A drone's cargo pod hangs under its flat belly. You have its front end, which closes the pod and carries one of two cargo straps. Take x from the joint to the pod's main part, forward, and z from the belly, up.

- Main part at x 0, with locating holes at y ±77, z −37.
- Head of the craft at x 147: about 200 mm wide and 41 mm deep below the belly. An M4 screw from it arrives at y 0, z −36.
- Keel above: M3 screws at x 80, y ±26.
- Holes in the belly, to be met in the roof: 5 mm at x 82, y 0, for the lead of the lid's beacon, and two of 4 mm at x 117, y ±30, through which the craft's barometer breathes.
- A leg, 3 mm thick with bolt heads below, crosses under the belly from x −31 to 47. Beyond y ±66 it bends down to a slope of 50°, and sweeps forward as it falls.
- Cargo box: 132 mm wide, z −7 to −93, reaching x 61 and put in from below. Its 20 mm strap hangs at x 22.
- Lid below z −64: two quarter-turn studs at x 80, y ±44, and a 6 × 12 mm electrical contact at x 69.

In a hard landing the strap takes 70 N. Splashes are normal. Quantity: 50 a year.

The shape has to run from a rounded pod up to the head's section while a leg cuts across it. I print it in PA12 powder, with a 1.3 mm wall, and paint it.

A throat rises toward the head, and a bevel cuts it back on the leg's side. A notch about 6 mm deep in the roof clears the leg and its bolt heads. That gap lets splashes in, which I accept here.

Round the cargo opening a 2.5 mm flange takes the lid's seal. The strap hitches round a 4 mm bar on each side, left between the opening and a slot, so it needs no extra fittings. A thin roof rib gives the box something to be pulled up against.

The studs lock into receptacles bonded in printed bosses. The head's screw gets a brass insert. Two 3 mm pegs line the piece up with the main part while the glue sets.

The part in CadQuery (millimetres):

```python
"""Pod nose, drawn in the craft's frame: the brief's x 0 lies at x = 58 here, and its z 0 at z = -75."""

import math
import cadquery as cq

FAR = 400
WALL = 1.3
FLANGE = 2.5
BELLY = -75
HULL_END = 205
POD = [(-318, 3, -111, -106, 2, 2.2, -108), (-312, 12, -117, -102, 2, 2.2, -108), (-300, 22, -124, -98, 2, 2.3, -107), (-275, 37, -135, -91, 2, 2.4, -105),
       (-244, 51, -146, -83, 2, 2.5, -104), (-205, 64, -156, -74, 2, 2.7, -105), (-165, 75, -165, -66, 2.2, 3, -107), (-85, 85, -178, -61, 2.2, 3.2, -110),
       (-19, 87, -183, -60, 2.2, 3.2, -112), (49, 86, -180, -60, 2.2, 3.2, -112), (102, 83, -170, -60, 2.2, 3.2, -110), (145, 73, -159, -62, 2.1, 2.9, -108),
       (172, 58, -149, -68, 2, 2.5, -108), (188, 41, -137, -78, 2, 2.2, -108), (196, 22, -125, -91, 2, 2.2, -108), (199, 5, -112, -104, 2, 2.2, -108)]
THROAT = [(92, 86, -146, -30, 2.4, 2.6, -84), (135, 89, -143, -20, 2.4, 2.7, -70), (165, 92, -134, 10, 2.4, 2.7, -50), (190, 97, -123, 40, 2.4, 2.6, -28),
          (205, 100, -116, 60, 2.4, 2.6, -15), (212, 101, -114, 66, 2.4, 2.6, -11)]
THROAT_BEVEL = [(106, -67, -75), (132, -83, -106), (200, -90, -75)]
BAY_Z = -139
POD_JOINT = 58  # bonded joint that lets the pod fit the printer
JOINT_FLANGE = 2
ROOF_RIB = 112  # the straps pull the cargo up against it
VENT, VENT_D = (175, 30), 4  # the barometer breathes through the pod
BAY_FRONT_OPENING = [(166, 20), (146, 34), (133, 36)]
LID_STUD = (138, 44, -138)
RECEPTACLE = (7, 9)
BOSS_D = 9.5
INSERT_BOSS_D = 12
HEAD_SCREW = (0, -111)  # y, z
POD_PEG = (-77, -112)
BOND = 0.4  # on the diameter, for epoxy
STRAP_W = 20
STRAP_T = 1
LEG_T = 3
FRONT_LEG_ROOT = (27, 105)
POD_SCREW = (138, 26)
BEACON_WAY = (140, 0, 5)
LINER_X = -5
LINER_W = 132
LINER_T = 5
LINER_TOP = -82
LINER_ARC, LINER_FLAT, LINER_R = (420, 15), 6, 8  # its floor follows the pod: radius and half angle, a flat, and the inner radius of each corner
LINER_HALF = (LINER_ARC[0] - LINER_R - LINER_T) * math.sin(math.radians(LINER_ARC[1])) + LINER_FLAT * math.cos(math.radians(LINER_ARC[1])) + LINER_R + LINER_T
LINER_PLAY = 1.5
CARGO_STRAP_X = 85
STRAP_BAR = 4
CONTACT = (6, 12, 9)
CONTACT_X = 127
BAY_EDGE = LINER_W / 2 + LINER_PLAY


def polar(radius, degrees):
    return radius * math.cos(math.radians(degrees)), radius * math.sin(math.radians(degrees))


def round_trip(half):
    return [*half, *((x, -y) for x, y in reversed(half))]


def section(row, count=16):
    """A smooth closed outline across x, through points at even steps; it starts on the left flank."""
    x, half, keel, crown, full_top, full_low, mid = row
    fine = []
    for k in range(801):
        high, full = (keel - mid, full_low) if k < 400 else (crown - mid, full_top)
        cos, sin = polar(1, 180 * k / 800)
        fine.append(cq.Vector(x, -half * round(abs(sin), 12) ** (2 / full), mid + high * abs(cos) ** (2 / full)))
    run = [0]
    for a, b in zip(fine, fine[1:]):
        run.append(run[-1] + (b - a).Length)
    right, i = [fine[0]], 0
    for k in range(1, count):
        s = run[-1] * k / count
        while run[i + 1] <= s:
            i += 1
        right.append(fine[i] + (fine[i + 1] - fine[i]) * ((s - run[i]) / (run[i + 1] - run[i])))
    right.append(fine[-1])
    left = [cq.Vector(x, -p.y, p.z) for p in right[-2:0:-1]]
    points = left[count // 2:] + right + left[:count // 2]
    return cq.Wire.assembleEdges([cq.Edge.makeSpline(points, periodic=True, parameters=list(range(2 * count + 1)))])


def even(rows, count):
    """Rows at gentle steps, closer toward the ends, on curves through the given ones that never overshoot them."""
    steps = [math.hypot(b[0] - a[0], max(abs(v - u) for u, v in zip(a[1:4], b[1:4]))) for a, b in zip(rows, rows[1:])]
    rates = [[(v - u) / h for u, v in zip(a, b)] for a, b, h in zip(rows, rows[1:], steps)]
    slopes = [rates[0], *([2 * p * q / (p + q) if p * q > 0 else 0 for p, q in zip(a, b)] for a, b in zip(rates, rates[1:])), rates[-1]]
    out = []
    for i in range(count):
        share, k = i / (count - 1), 0
        s = sum(steps) * (share - 0.08 * math.sin(2 * math.pi * share))
        while k < len(steps) - 1 and s > steps[k]:
            s, k = s - steps[k], k + 1
        t, h = s / steps[k], steps[k]
        out.append([(1 + 2 * t) * (1 - t) ** 2 * a + t * (1 - t) ** 2 * h * p + t * t * (3 - 2 * t) * b + t * t * (t - 1) * h * q for a, b, p, q in zip(rows[k], rows[k + 1], slopes[k], slopes[k + 1])])
    return out


def inset(rows, wall):
    """The rows of the room inside a wall; tips too slim for a room stay solid."""
    out = []
    for before, row, after in zip([rows[0], *rows], rows, [*rows[1:], rows[-1]]):
        half, keel, crown = (wall * math.hypot(1, (after[i] - before[i]) / (after[0] - before[0])) for i in (1, 2, 3))
        inner = [row[0], row[1] - half, row[2] + keel, row[3] - crown, *row[4:]]
        if inner[1] > 12 and min(inner[3] - inner[6], inner[6] - inner[2]) > 5:
            out.append(inner)
    return out


def body(rows, wall, count):
    """A smooth body along x, or the room inside its wall."""
    rows = even(rows, count)
    return cq.Workplane(obj=cq.Solid.makeLoft([section(row) for row in (inset(rows, wall) if wall else rows)]))


def block(x0, x1, y0, y1, z0, z1):
    return cq.Workplane("XY").box(x1 - x0, y1 - y0, z1 - z0, centered=False).translate((x0, y0, z0))


def post(x, y, z0, z1, d):
    return cq.Workplane("XY", origin=(x, y, z0)).circle(d / 2).extrude(z1 - z0)


def rod(y, z, x0, x1, d):
    """A cylinder along x."""
    return cq.Workplane("YZ", origin=(x0, y, z)).circle(d / 2).extrude(x1 - x0)


def pod_flank(wall):
    """The right half of the pod's nose with its throat, or the room inside, which runs a little past the open sides."""
    flange = FLANGE if wall else 0
    limits = block(POD_JOINT - wall, HULL_END - flange, -FAR, wall, BAY_Z + flange, BELLY - wall)
    a, b, c = (cq.Vector(*p) for p in THROAT_BEVEL)
    bevel = (
        cq.Workplane(cq.Plane(origin=a, normal=(b - a).cross(c - a)))
        .workplane(offset=-wall)
        .rect(2 * FAR, 2 * FAR)
        .extrude(FAR)
    )
    throat = body(THROAT, wall, 10).intersect(limits).cut(bevel)
    return body(POD, wall, 28).intersect(limits).union(throat)


stud_x, stud_y, stud_z = LID_STUD
screw_x, screw_y = POD_SCREW

# the room, less the bosses, the rib and the joint's flange
room = (
    pod_flank(WALL)
    .cut(post(stud_x, -stud_y, stud_z - 5, stud_z + RECEPTACLE[1] + 2, INSERT_BOSS_D))
    .cut(post(screw_x, -screw_y, BELLY - 3.5, 0, 11))
    .cut(block(ROOF_RIB - 1, ROOF_RIB + 1, -LINER_W / 2 + 8, 2, LINER_TOP, 0))
    .cut(block(POD_JOINT - JOINT_FLANGE, POD_JOINT + JOINT_FLANGE, -FAR, -BAY_EDGE - 2, -FAR, 0))
)

# bay openings
bay_top = BAY_Z + FLANGE + 1
liner_opening = (
    cq.Workplane("XY", origin=(LINER_X, 0, bay_top))
    .rect(2 * (LINER_HALF + LINER_PLAY), LINER_W + 2 * LINER_PLAY)
    .extrude(-20)
    .edges("|Z")
    .fillet(LINER_PLAY)
)
front_opening = (
    cq.Workplane("XY", origin=(0, 0, bay_top))
    .polyline(round_trip(BAY_FRONT_OPENING))
    .close()
    .extrude(-20)
    .edges("|Z")
    .fillet(4)
)

# slots for the cargo strap and the beacon's contact
strap_slot = (
    cq.Workplane("XY", origin=(LINER_X + CARGO_STRAP_X, -BAY_EDGE - STRAP_BAR - STRAP_T, BAY_Z))
    .rect(STRAP_W + 2, 2 * STRAP_T)
    .extrude(FLANGE)
)
contact_slot = (
    cq.Workplane("XY", origin=(CONTACT_X, 0, BAY_Z))
    .rect(CONTACT[0] + BOND, CONTACT[1] + BOND)
    .extrude(FLANGE)
)

side = (
    pod_flank(0)
    .cut(room)
    .cut(liner_opening)
    .cut(front_opening)
    .cut(post(stud_x, -stud_y, stud_z - 6, stud_z, BOSS_D + 0.6))
    .cut(post(stud_x, -stud_y, stud_z - 1, stud_z + RECEPTACLE[1], RECEPTACLE[0] + BOND))
    # the leg bows pass through its top
    .cut(block(FRONT_LEG_ROOT[0] - 1, FRONT_LEG_ROOT[1] + 1, -FAR, 1, BELLY - LEG_T - 3.2, 0))
    .cut(strap_slot)
    .cut(contact_slot)
    .cut(post(screw_x, -screw_y, BELLY - 5, 0, 3.4))
    .cut(post(VENT[0], -VENT[1], BELLY - 5, 0, VENT_D))
    .union(rod(*POD_PEG, POD_JOINT - 3, POD_JOINT + 1, 3))
)

# both sides, then the boss and the holes on the centre line
nose = (
    side.mirror("XZ", union=True)
    .union(rod(*HEAD_SCREW, HULL_END - 11, HULL_END - 2, 11))
    .cut(post(*BEACON_WAY[:2], BELLY - 5, 0, BEACON_WAY[2]))
    # for a heat-set insert, with room for the screw's tip
    .cut(rod(*HEAD_SCREW, HULL_END - 6, HULL_END + 1, 5))
    .cut(rod(*HEAD_SCREW, HULL_END - 9, HULL_END - 5, 4.3))
)

result = nose
```
